- Carries the upright pivot on which a ball-throwing head turns from side to side.
- Datum: the pivot's axis at the beam's top face; x across, y to the rear.
- Two 40 mm wide steel side tubes lie on top of its ends, middles at x = ±352.
- Pivot: a 20 mm shaft in two flange bearings, one above the beam and one below. Each flange is 60 mm wide, with M10 bolts at x = ±45 that run through both.
- Room: a screen ends at y = −41 and frame posts begin at y = 35.
- Load: 525 N of weight and up to 196 N m tilting the head backward, if the head's rear support takes none of it.
- Dust and dew; 40 a year.

Weight is the small load here. Tilting matters more, and the best answer to it is distance between the bearings. A deep tube with one bearing on each face provides that distance itself.

I use S235 tube, 60 mm wide, 80 mm deep and 2 mm thick, sawn to 744 mm so that it ends flush with the side tubes. The bearing rows are then 110 mm apart, and 196 N m becomes 1,780 N on each. The 60 mm width matches the flanges and leaves 11 mm to the screen and 5 mm to the posts.

A 24 mm hole passes the shaft with 2 mm to spare all round. At that section, 525 N over 704 mm gives 92 N m and about 10 MPa.

Tightening the long M10 bolts would pull the thin walls together. Two 16.25 mm holes therefore take welded-in sleeves, which carry the clamping force from face to face.

The model, in build123d:

```python
"""Pivot beam. The origin is on the pivot's axis at the tube's middle height, 40 mm below the datum at its top face."""

from build123d import *

SIDES = (-1, 1)
UP = (0, 0, 1)
HALF = 20
WALL = 2
SIDE_X = 352
PIVOT_BEAM_W = 60
PIVOT_BEAM_H = 80
PIVOT_SLEEVE_HOLE = 16.25
SHAFT = 20
FLANGE_BOLTS = 90


def facing(point, way):
    """The place at point whose z axis points that way."""
    return Plane(origin=point, z_dir=way).location


def pierce(points, way, d, length=200):
    """Holes to both sides of each point."""
    with Locations(*[facing(p, way) for p in points]):
        Cylinder(d / 2, length, mode=Mode.SUBTRACT)


def hollow_section(plane, w, h, wall):
    """EN 10219 tube."""
    with BuildSketch(plane) as section:
        RectangleRounded(w, h, 2 * wall)
        RectangleRounded(w - 2 * wall, h - 2 * wall, wall, mode=Mode.SUBTRACT)
    return section.sketch


with BuildPart() as beam:
    extrude(hollow_section(Plane.YZ, PIVOT_BEAM_W, PIVOT_BEAM_H, WALL), amount=SIDE_X + HALF, both=True)
    pierce([(0, 0, 0)], UP, SHAFT + 4)
    pierce([(s * FLANGE_BOLTS / 2, 0, 0) for s in SIDES], UP, PIVOT_SLEEVE_HOLE)

result = beam.part
```
